This plate closes the front of a fuel cell pile, spreads its clamping force and brings hydrogen in and out. Datum: the pile's centre; x across, y up.

- Cells are 50 x 102 mm, with gas headers 36 x 3 mm at y = ±47.
- Ten M3 tie rods, 190 N each, pass at x = 0 and ±13 with y = ±54, and at x = ±28 with y = ±19.
- Two 2 mm guide rods start from this plate at x = ±22, y = -47.
- It stands on a floor at y = -60, with M3 screws from below at x = ±20.
- Hydrogen at 0.5 bar arrives from above through four M3 barbs at x = ±6.5 and ±19.5, and leaves forward through two at x = ±6.5, y = -47.

An insulating sheet separates it from the live cells. Five a year.

Ten rods press with 1,900 N, and the plate also needs gas threads in its edge. That suits 6061, milled and anodised. At 6 mm thick, an M3 thread in the edge keeps 1.5 mm of metal on each side.

The plate is 50 mm wide like the cells. Only small ears reach out to the side and top rods, which saves mass.

Four ports, threaded 4 mm deep, run down between and beside the top rods into a slot in the inner face. The slot is 42 x 3 mm, longer than the cells' header, because the outer ports sit at ±19.5 mm. It is 4 mm deep and leaves a 2 mm floor, or 1.75 mm where the ports' core holes cut into it. This is the weakest section: the three top rods' 570 N at 8.5 mm bends it to about 70 MPa if the full-thickness 4 mm at each end of the slot shares the load. The rods stand over the floor, though, and alone that would see about 173 MPa. 6061-T6 yields at about 276 MPa, so it bears even this 1.6 times over.

The outlets go straight through. The guide rods' seats are blind, 4 mm deep, so no gas can leak there.

The part in CadQuery (millimetres):

```python
"""Front end plate. x and y start from the pile's centre; z = 0 is the plate's outer face, and z runs toward the cells."""

import cadquery as cq

PITCH = {2: 0.4, 2.5: 0.45, 3: 0.5, 5: 0.8}
CLEAR = {2: 2.2, 2.5: 2.7, 3: 3.2}
CAGE_T = 3
FLOOR_Z = 330
BAY_Z = FLOOR_Z + CAGE_T
STACK_Z = 393
CELL_H = 102
END_T = 6
END_W = 50
HEADER_Y = 47
HEADER_W = 3
HEADER_DEPTH = 4
GUIDES = [(-22, -HEADER_Y), (22, -HEADER_Y)]
GUIDE_HOLE = 2.1
GUIDE_SEAT = 4
ROD_Y = 54
ROD_PITCH = 13
SIDE_ROD = (28, 19)
EAR_R = 4
END_TOP = 53.5
RODS = [(x, y) for y in (-ROD_Y, ROD_Y) for x in (-ROD_PITCH, 0, ROD_PITCH)] + [(a * SIDE_ROD[0], b * SIDE_ROD[1]) for a in (-1, 1) for b in (-1, 1)]
INLETS, OUTLETS, STACK_FOOT_X = (-19.5, -6.5, 6.5, 19.5), (-6.5, 6.5), 20
STACK_SCREW_DEPTH = 6
INLET_DEPTH = 4

ported = True

bottom = BAY_Z - STACK_Z
plate = (
    cq.Workplane("XY")
    .moveTo(0, (END_TOP + bottom) / 2)
    .rect(END_W, END_TOP - bottom)
    .extrude(END_T)
    .pushPoints(RODS[3:6])
    .circle(EAR_R - 0.8)
    .extrude(END_T)
    .pushPoints([(0, s * SIDE_ROD[1]) for s in (-1, 1)])
    .slot2D(2 * SIDE_ROD[0] + 2 * EAR_R, 2 * EAR_R)
    .extrude(END_T)
)
plate = (
    plate.edges("|Z")
    .filter(lambda e: abs(abs(e.Center().x) - END_W / 2) < 0.01 and abs(e.Center().y) < CELL_H / 2)
    .fillet(2)
)

inner = cq.Workplane("XY", origin=(0, 0, END_T))
plate = (
    plate.copyWorkplane(inner)
    .pushPoints(RODS)
    .circle(CLEAR[3] / 2)
    .cutBlind(-END_T)
    .copyWorkplane(inner)
    .pushPoints(GUIDES)
    .circle(GUIDE_HOLE / 2)
    .cutBlind(-GUIDE_SEAT if ported else -END_T)
)

# blind threads, with their core holes three pitches deeper
foot = cq.Workplane("XZ", origin=(0, bottom, 0))
feet = [(x, END_T / 2) for x in (-STACK_FOOT_X, STACK_FOOT_X)]
plate = (
    plate.copyWorkplane(foot)
    .pushPoints(feet)
    .circle(3 / 2)
    .cutBlind(-STACK_SCREW_DEPTH)
    .copyWorkplane(foot)
    .pushPoints(feet)
    .circle((3 - PITCH[3]) / 2)
    .cutBlind(-(STACK_SCREW_DEPTH + 3 * PITCH[3]))
)

if ported:
    top = cq.Workplane("XZ", origin=(0, END_TOP, 0))
    inlets = [(x, END_T / 2) for x in INLETS]
    plate = (
        plate.copyWorkplane(inner)
        .pushPoints([(0, HEADER_Y)])
        .slot2D(INLETS[-1] - INLETS[0] + HEADER_W, HEADER_W)
        .cutBlind(-HEADER_DEPTH)
        .copyWorkplane(top)
        .pushPoints(inlets)
        .circle(3 / 2)
        .cutBlind(INLET_DEPTH)
        .copyWorkplane(top)
        .pushPoints(inlets)
        .circle((3 - PITCH[3]) / 2)
        .cutBlind(END_TOP - HEADER_Y)
        .copyWorkplane(inner)
        .pushPoints([(x, -HEADER_Y) for x in OUTLETS])
        .circle(3 / 2)
        .cutBlind(-END_T)
    )

result = plate
```
